This is the lower side panel of a delivery robot; it comes off for every battery change. Positions are (forward, up) in mm from the ground under the rear axle.

It lies flat on a welded frame with M5 threads at (230, 502.5), (480, 502.5), (745, 502.5), (787.5, 620), (787.5, 870), (300, 168), (600, 168) and (-20, 381). Their holes are drilled after welding, and lie up to 0.8 mm out of place.

Above it are a rear band, whose underside is at 398 and which ends at 192 forward, and the cargo box, whose underside is at 515 and front face at 760. In front, it closes the side of a nose with corners at (892, 935), (913, 515) and (936, 398).

The rear tyre, 158 mm in radius where it passes the panel, is centred at (0, 165); the body can sink 15 mm over it. The front wheel, with its fender, sweeps within 220 mm of (895, 135) as it steers and its axle beam rocks. Keep 100 mm off the ground. 60 a year.

Everything it touches lies in one plane, so the skirt is a flat blank: 5052 sheet, 2 mm thick, laser cut and coated. Without bends, the same blank serves left and right. It is 1,031 mm long and 795 high.

The upper edge keeps 3 mm from band and cargo box, and steps up between them. The front edge follows the nose's corners.

The rear arch has a 162 mm radius about (3, 178), 13 mm above the wheel's centre, because the body sinks. That leaves 17 mm over the tyre at rest and about 2 mm with the body fully down, so it is the place to watch in test. The front cut-out is an arc of about 225 mm radius, 5 mm clear of the wheel's sweep.

The lower edge is at 140 mm, just below the bottom screws. All eight holes are 6.6 mm, which lets M5 screws find threads 0.8 mm out of place.

The robot drives among people, and a sharp corner of 2 mm sheet could cut a leg or a hand. So the blank's six free corners, at (892, 935), (938, 387), (670, 140), (165, 140), (-91, 375) and (-94, 395), are rounded to 5 mm.

CAD program (build123d, mm):

```python
"""Skirt. One flat side from the tail to the nose. The sketch's x runs forward and its y up, from the ground under the rear axle; names in Y and Z give these two in turn."""

import math
from build123d import *

CLEAR = {3: 3.4, 4: 4.5, 5: 5.5, 6: 6.6, 8: 8.4, 10: 10.5, 12: 12.3}  # clearance holes, by thread
SKIN = 2
TUBE = 30
UPPER_Z = 370
POST_Y = (300, 630)
MOUNT_Y = (-30, POST_Y[0], 787.5)
MOUNT_H = 15
FRONT_Y = 760
FLOOR_Z = 515
SEAM = 3
DECK_Z = UPPER_Z + TUBE / 2 + MOUNT_H
BAND_Z = DECK_Z - SKIN
BAND_END_Y = 192
NOSE_Z = 935
NOSE = ((FRONT_Y + SEAM, NOSE_Z), (892, NOSE_Z), (913, FLOOR_Z), (936, BAND_Z))
SKIRT_Z, REAR_ARCH = 140, (3, 178, 162)
CORNER_R = 5  # of the free corners, which people can touch
FRONT_ARCH = ((865, 358), (735, 293), (670, SKIRT_Z))  # clears a fender at full lock with the beam rocked
PANEL_HOLE = CLEAR[6]  # for the M5 screws in the welded frame, whose own holes are drilled after welding
FRAME = 25
FRAME_Z = FLOOR_Z - FRAME / 2
UPRIGHT_Y = MOUNT_Y[-1]
HANGER_Y = (MOUNT_Y[1], 600)
HANGER_SCREW_Z = 168
RAIL_SCREW_Y, UPRIGHT_SCREW_Z, TAIL_SCREW = (230, 480, 745), (620, 870), (-20, 381)
SKIRT_SCREWS = [*[(y, FRAME_Z) for y in RAIL_SCREW_Y], *[(UPRIGHT_Y, z) for z in UPRIGHT_SCREW_Z], *[(y, HANGER_SCREW_Z) for y in HANGER_Y]]


def polar(r, degrees):
    return r * math.cos(math.radians(degrees)), r * math.sin(math.radians(degrees))


def cut_circles(d, *spots):
    with Locations(*spots):
        Circle(d / 2, mode=Mode.SUBTRACT)


arch_y, arch_z, arch_r = REAR_ARCH
tail, step, top = BAND_Z - SEAM, BAND_END_Y + SEAM, FLOOR_Z - SEAM
arch_end = (arch_y + polar(arch_r, 73)[0], arch_z + polar(arch_r, 73)[1])
free_corners = (NOSE[1], (938, 387), FRONT_ARCH[-1], (arch_y + arch_r, SKIRT_Z), (-91, 375), (-94, tail))
with BuildPart() as skirt:
    with BuildSketch():
        with BuildLine():
            Polyline(arch_end, (-91, 375), (-94, tail), (step, tail), (step, top), (NOSE[0][0], top), *NOSE, (938, 387), FRONT_ARCH[0])
            ThreePointArc(*FRONT_ARCH)
            Polyline(FRONT_ARCH[-1], (arch_y + arch_r, SKIRT_Z), (arch_y + arch_r, arch_z))
            RadiusArc((arch_y + arch_r, arch_z), arch_end, -arch_r)
        make_face()
        cut_circles(PANEL_HOLE, *SKIRT_SCREWS, TAIL_SCREW)
    extrude(amount=SKIN / 2, both=True)
    fillet([skirt.edges().filter_by(Axis.Z).sort_by_distance((*corner, 0))[0] for corner in free_corners], CORNER_R)

result = skirt.part
```
